A track roller turns on two 6204 bearings whose inner rings sit on a fixed 20 mm axle, between the sides of a steel beam 71 mm apart, and one of these pieces at each end of the bearings keeps the roller in the middle. The bearings and the distance ring between them take up 38.5 mm; the inner rings are 28.6 mm across, and the wheel's lip leaves a 41 mm bore round the piece. M16 nuts outside the beam clamp the whole stack with about 30 kN, mud and water get in, and 2,000 pieces are needed a year.

The spacer may touch only the inner ring, because the outer ring turns. An outside of 28 mm stays within the ring's 28.6 mm and leaves 6.5 mm to the wheel's lip.

Each end has (71 − 38.5) / 2 = 16.25 mm. I make the spacer 16 mm long, so the stack drops in with 0.5 mm of play in all, and the nuts pull the beam's sides onto it. The bore is 20.5 mm, to slide over the axle without a fit.

The ring's face is π/4 × (28² − 20.5²) = 286 mm², so 30 kN presses it with 105 N/mm². S235 bears that. Drawn tube is near the size already; it's turned, faced to length and zinc plated. Facing matters most: a slanted end would tilt the bearing's ring.

CAD program (CadQuery, mm):

```python
"""Roller spacer."""

import cadquery as cq

SPACER_D = 28
SPACER_BORE = 20.5
ROLLER_SPACER = 16

result = (
    cq.Workplane("XY")
    .circle(SPACER_D / 2)
    .circle(SPACER_BORE / 2)
    .extrude(ROLLER_SPACER)
)
```
